Fixed inner carrier in the base of a turning camera. Datum: pan axis, z from the base's underside, y to the back; mm.
- Hangs on four bosses for 2.9 screws, ends at z 22, radius 65, from 45°.
- Two bearings 24 x 5, at z 12 to 17 and 27 to 32; up to 600 N sideways on the upper one.
- Round motor, 36.5 across, axis at x 36.75, put in from below; ears 44 apart along y, upper faces at z 24.5. Gear centres depend on it.
- Gear wheel above, radius 34.5, underside z 30, with a vane at radius 32.15 down to z 26.5; slotted switch on z 22, screw at (0, -22.15), 2 mm peg at (0, -36.15).
- Two shoes 5.5 x 10.5, radius 26.7, at 60 and 240°, tops at z 34, on springs 5.4 x 7.
- A lug sweeping radius 35 to 44.5 at z 36 to 38.5 must stop about 171° either side of the back.
- Circuit board under z 17, holes (-48, ±22) and (-24.5, -3); cable clip at (-19, -40.5).
- 2,000 yearly.

One piece has to hold bearings, motor and shoes in line, so I mould it in glass-filled nylon, which stays stiff. Moulded seats would not line up closely enough; both are left undersize and bored afterwards.

The bearing tower is 28.6 mm across, about 2.3 mm of wall round each seat. Between the seats the bore narrows to about 21.7, which leaves a 1.1 mm shoulder for each outer ring. At 600 N the upper seat sees 600 / (24 x 4.6) = 5.4 MPa.

A 2.5 mm deck of radius 59 joins everything, with a raised rim, cross ribs above and four ribs below that pass beside the board. Its 36.6 mm bore takes the motor's body and so sets the gear centres. Hoods over the ears carry the screw pilots, and the motor comes out downward.

Sockets of 5.6 mm guide the shoes and springs. A gusseted post at the front, up to z 38.3, catches the lug. Small bosses carry board, switch and clip.

The part in CadQuery (millimetres):

```python
"""Base frame. stock is what the mould leaves in the bearing seats for boring."""

from math import cos, radians, sin, tan
import cadquery as cq

WALL = 2.2
DRAFT = 0.6  # degrees, on bosses, ribs and wells
BOSS_D, PILOT_D, CLEAR_D = 6, 2.35, 3.2  # for 2.9 tapping screws
SMALL_BOSS_D = 4.6
SMALL_PILOT_D = 1.8
PRESS = 0.04
PEG_PLAY, ROOT_R = 0.15, 0.6  # at moulded pegs; at the roots of bosses and walls
MODULE = 0.5
POST_R, POST_TOP = 65, 22
DECK_R, DECK_T, DECK_RIB_H, ARM_W = 59, 2.5, 3.5, 10
SPOKE_T, UNDER_RIBS, UNDER_RIB_H = 2.4, (45, 115, 245, 315), 5  # the ribs pass beside the board
DECK_Z = POST_TOP - DECK_T
PAN_SEAT = 24
PAN_WIDTH = 5
PAN_BEARING_Z = (12, 27)
TOWER_D, TOWER_BORE = 28.6, 21.6
TOWER_TOP = PAN_BEARING_Z[1] + PAN_WIDTH
FLANGE_Z = (33, 36)
WHEEL_TEETH, PINION_TEETH, PINION_SHIFT, MESH_PLAY = 136, 10, 0.3, 0.1
PAN_CENTRES = MODULE * ((WHEEL_TEETH + PINION_TEETH) / 2 + PINION_SHIFT) + MESH_PLAY
WHEEL_Z = (30, 35)
WHEEL_WEB = 2
WHEEL_RIM_R = 31.4
VANE_T = 1.5
VANE_R = WHEEL_RIM_R + VANE_T / 2
STOP_R, STOP_POST, STOP_TOP = 42, (6, 3), 38.3  # the lug meets this post about 171 degrees either side of the back
PAN_MOTOR_Z = 24.5
PAN_MOTOR_D = 36.5
EAR_PITCH = 44
EAR_W = 7
SHOE_R = 26.7
SHOE_ANGLE = 60
SHOE_L = 10.5
SPRING_D = 5.4
SPRING_L = 7
SHOE_Z = FLANGE_Z[1] - WHEEL_WEB - SHOE_L
SHOE_BORE, SHOE_BOSS_D, SHOE_BOSS_Z = SPRING_D + 0.2, 8.4, (SHOE_Z - SPRING_L - 2, WHEEL_Z[0] - 0.4)
SENSOR_HOLE, SENSOR_PEG, SENSOR_PEG_D = 10, 4, 2
LEAD_HOLE_AT, LEAD_HOLE_D = (19, -45), 9
DECK_WINDOW_D, DECK_WINDOW_R, DECK_WINDOW_ANGLES = 24, 41, (82, 180)
BOARD_T = 1.6
POWER_X = -39
POWER_Z = 17
POWER_HOLES = [(-9, -22), (-9, 22), (14.5, 3)]
SOCKET_H = 2.4
P_CLIP_R = 2.4
BASE_CLIP = (-19, -40.5, POWER_Z - BOARD_T - SOCKET_H + P_CLIP_R)


def lean(depth, angle=DRAFT):
    return depth * tan(radians(angle))


def polar(r, angle):
    return r * cos(radians(angle)), r * sin(radians(angle))


def bolt_circle(r, count, first=0):
    return [polar(r, first + 360 * k / count) for k in range(count)]


FRAME_SCREWS = bolt_circle(POST_R, 4, 45)
SHOES = bolt_circle(SHOE_R, 2, SHOE_ANGLE)
PAN_MOTOR_SCREWS = [(PAN_CENTRES, side * EAR_PITCH / 2) for side in (-1, 1)]
POWER_SCREWS = [(POWER_X + x, -y) for x, y in POWER_HOLES]


def peg(d, z0, z1, draft=0, at=((0, 0),)):
    """A round boss or hole along z, d across at z0. It narrows toward z1 by its draft, or widens if that is negative."""
    h, start, way = abs(z1 - z0), cq.Vector(0, 0, z0), cq.Vector(0, 0, z1 - z0)
    if draft:
        solid = cq.Solid.makeCone(d / 2, d / 2 - lean(h, draft), h, start, way)
    else:
        solid = cq.Solid.makeCylinder(d / 2, h, start, way)
    return cq.Workplane("XY").pushPoints(list(at)).eachpoint(lambda loc: solid.moved(loc))


def pad(w, h, z0, z1, draft=(0, 0)):
    """A square pad, rib or pocket along z, w x h at z0. It narrows toward z1 by its drafts in x and y."""
    less = [2 * lean(abs(z1 - z0), angle) for angle in draft]
    return (
        cq.Workplane("XY", origin=(0, 0, z0))
        .rect(w, h)
        .workplane(offset=z1 - z0)
        .rect(w - less[0], h - less[1])
        .loft(ruled=True)
    )


def turn(body, angle):
    return body.rotate((0, 0, 0), (0, 0, 1), angle)


def circles(z, d_min, d_max):
    """Picks the round edges at height z that are between d_min and d_max across."""
    return lambda e: e.geomType() == "CIRCLE" and abs(e.Center().z - z) < 1e-3 and d_min < 2 * e.radius() < d_max


def under_rib():
    outside = cq.Workplane("YZ", origin=(TOWER_D / 2 - 1, 0, DECK_Z)).rect(20, 20).extrude(DECK_R)
    return pad(2 * DECK_R - 2, SPOKE_T, DECK_Z, DECK_Z - UNDER_RIB_H, (83, 1)).intersect(outside)


def motor_room():
    """The pan motor's way in from below, up to the seat of its ears. The bore in the deck sets the gears' centres."""
    centre = [(PAN_CENTRES, 0)]
    return (
        cq.Workplane("XY", origin=(PAN_CENTRES, 0, DECK_Z))
        .slot2D(EAR_PITCH + EAR_W + 0.8, EAR_W + 0.8, 90)
        .extrude(PAN_MOTOR_Z - DECK_Z, taper=DRAFT)
        .union(peg(PAN_MOTOR_D + 0.1, DECK_Z, PAN_MOTOR_Z, at=centre))
        .union(peg(PAN_MOTOR_D + 1.1, DECK_Z, DECK_Z + 0.6, 45, at=centre))
    )


stock = 0

rib_top, mid, seat = POST_TOP + DECK_RIB_H, DECK_Z + DECK_T / 2, PAN_SEAT - PRESS
deck_plane = cq.Workplane("XY", origin=(0, 0, DECK_Z))
frame = deck_plane.circle(DECK_R).extrude(DECK_T)
for angle in (45, 135):
    frame = frame.union(deck_plane.slot2D(2 * POST_R + ARM_W, ARM_W, angle).extrude(DECK_T))

# bearing tower, rim and spokes
for z, root_z in ((TOWER_TOP, POST_TOP), (PAN_BEARING_Z[0], DECK_Z)):
    frame = frame.union(peg(TOWER_D, z, mid, -DRAFT))
    frame = frame.edges().filter(circles(root_z, TOWER_D, TOWER_D + 1)).fillet(2 * ROOT_R)
rim = (
    cq.Workplane("XZ")
    .polyline([(DECK_R - 3, mid), (DECK_R - 1, mid), (DECK_R - 1.15, rib_top), (DECK_R - 2.85, rib_top)])
    .close()
    .revolve(360, (0, 0, 0), (0, 1, 0))
)
frame = frame.union(rim)
frame = frame.edges().filter(circles(POST_TOP, 2 * (DECK_R - 3), 2 * (DECK_R - 1))).fillet(ROOT_R)
spoke = pad(2 * (POST_R - BOSS_D / 2 - 1), SPOKE_T, mid, rib_top - 0.2, (1, 1))
for angle in (45, 135):
    frame = frame.union(turn(spoke, angle))
for angle in UNDER_RIBS:
    frame = frame.union(turn(under_rib(), angle))
for mouth, inward in ((PAN_BEARING_Z[0], 1), (TOWER_TOP, -1)):
    frame = frame.cut(peg(seat - 2 * stock, mouth, mouth + inward * PAN_WIDTH, 0.8 * bool(stock)))
    frame = frame.cut(peg(seat + 0.8, mouth, mouth + inward * 0.8, 45))
frame = frame.cut(peg(TOWER_BORE, mid, TOWER_TOP, -DRAFT))
frame = frame.cut(peg(TOWER_BORE, mid, PAN_BEARING_Z[0], -DRAFT))

# stop post and its gussets
post = pad(*STOP_POST, STOP_TOP, mid, (-DRAFT, -DRAFT))
gussets = pad(STOP_POST[0] - 1, SPOKE_T, FLANGE_Z[1] - 1, mid, (-30, -DRAFT))
frame = frame.union(post.translate((0, -STOP_R, 0))).union(gussets.translate((0, -STOP_R, 0)))

# a hood over each ear of the motor
frame = (
    frame.union(peg(EAR_W + 2 * WALL, PAN_MOTOR_Z + WALL, mid, -DRAFT, at=PAN_MOTOR_SCREWS))
    .union(peg(BOSS_D, TOWER_TOP + 1.5, PAN_MOTOR_Z, -DRAFT, at=PAN_MOTOR_SCREWS))
    .cut(motor_room())
    .cut(peg(PILOT_D, PAN_MOTOR_Z, TOWER_TOP + 1.5, -DRAFT, at=PAN_MOTOR_SCREWS))
)

# sockets of the drag shoes and their springs
for z in SHOE_BOSS_Z:
    frame = frame.union(peg(SHOE_BOSS_D, z, mid, -DRAFT, at=SHOES))
frame = frame.cut(peg(SHOE_BORE, SHOE_Z - SPRING_L, SHOE_BOSS_Z[1], -DRAFT, at=SHOES))

# bosses for the harness's clip, the board and the home sensor
for z in (BASE_CLIP[2], POST_TOP + 2):
    frame = frame.union(peg(BOSS_D, z, mid, -DRAFT, at=[BASE_CLIP[:2]]))
frame = frame.cut(peg(PILOT_D, BASE_CLIP[2], POST_TOP + 2, at=[BASE_CLIP[:2]]))
small_screws = [*POWER_SCREWS, (0, SENSOR_HOLE - VANE_R)]
frame = frame.union(peg(SMALL_BOSS_D, POWER_Z, mid, -DRAFT, at=small_screws))
frame = frame.edges().filter(circles(DECK_Z, SMALL_BOSS_D, SMALL_BOSS_D + 0.4)).fillet(ROOT_R)
windows = [polar(DECK_WINDOW_R, angle) for angle in DECK_WINDOW_ANGLES]
frame = (
    frame.cut(peg(SMALL_PILOT_D, POWER_Z, POST_TOP, at=small_screws))
    .cut(peg(SENSOR_PEG_D + PEG_PLAY, DECK_Z, POST_TOP, at=[(0, -SENSOR_PEG - VANE_R)]))
    .cut(peg(LEAD_HOLE_D, DECK_Z, POST_TOP, at=[LEAD_HOLE_AT]))
    .cut(peg(DECK_WINDOW_D, DECK_Z, POST_TOP, -DRAFT, at=windows))
    .cut(peg(CLEAR_D, DECK_Z, POST_TOP, at=FRAME_SCREWS))
)

result = frame
```
